In a small robot's wheel suspension, a bracket passes the force of a coil spring to a sliding acrylic bar. The spring, 5.6 mm across, surrounds a fixed upright post of 4.4 mm and presses down on the bracket with up to 3.2 N. Measured from the post's axis, the bar's faces lie 5 and 11 mm away, and a window 7.3 mm wide and 6.3 mm high goes right through it. The bracket moves up and down the post with the bar, 7 mm in all. At the bottom of the travel it must land flat on a deck and so stop the bar. It is used indoors, and 1800 are needed a year.

The spring pushes down 5 mm outside the bar and tries to tip the bracket out of its window. A short leg, bent up 6 mm inside the window, prevents this: its top edge bears on the window's upper side.

The rest is a flat strip, 7 mm wide and 13 mm long, with a 4.7 mm eye that runs on the post and a rounded tip. The spring sits on its upper face, and its flat underside is the droop stop.

Steel DC01, 0.8 mm thick, is strong enough: 3.2 N x 5 mm on a 7 x 0.8 mm section gives 21 MPa. The blank is laser-cut and bent once, with an inner radius of 0.8 mm, equal to the sheet. Tumbling takes off the burrs that would scrape the post, and zinc plating keeps off rust.

The model, in build123d:

```python
"""Angle bracket. Origin under the eye that slides on the post; the short leg stands at -x. At the bottom of its travel it lies on the deck."""

from build123d import *

BRACKET_T, BRACKET_W, BRACKET_L, BRACKET_H = 0.8, 7, 13, 6
BRACKET_BEND_R, BRACKET_NOSE, BRACKET_TIP_R, BRACKET_HOLE = 0.8, 3.5, 3, 4.7

back = BRACKET_NOSE - BRACKET_L
with BuildPart() as bracket:
    with BuildSketch(Plane.XZ) as section:
        Polygon((back, 0), (BRACKET_NOSE, 0), (BRACKET_NOSE, BRACKET_T), (back + BRACKET_T, BRACKET_T), (back + BRACKET_T, BRACKET_H), (back, BRACKET_H), align=None)
        fillet(section.vertices().sort_by_distance((back + BRACKET_T, BRACKET_T))[0], BRACKET_BEND_R)
        fillet(section.vertices().sort_by_distance((back, 0))[0], BRACKET_BEND_R + BRACKET_T)
    extrude(amount=BRACKET_W / 2, both=True)
    fillet(bracket.edges().filter_by(Axis.Z).group_by(Axis.X)[-1], BRACKET_TIP_R)
    Hole(BRACKET_HOLE / 2)

result = bracket.part
```
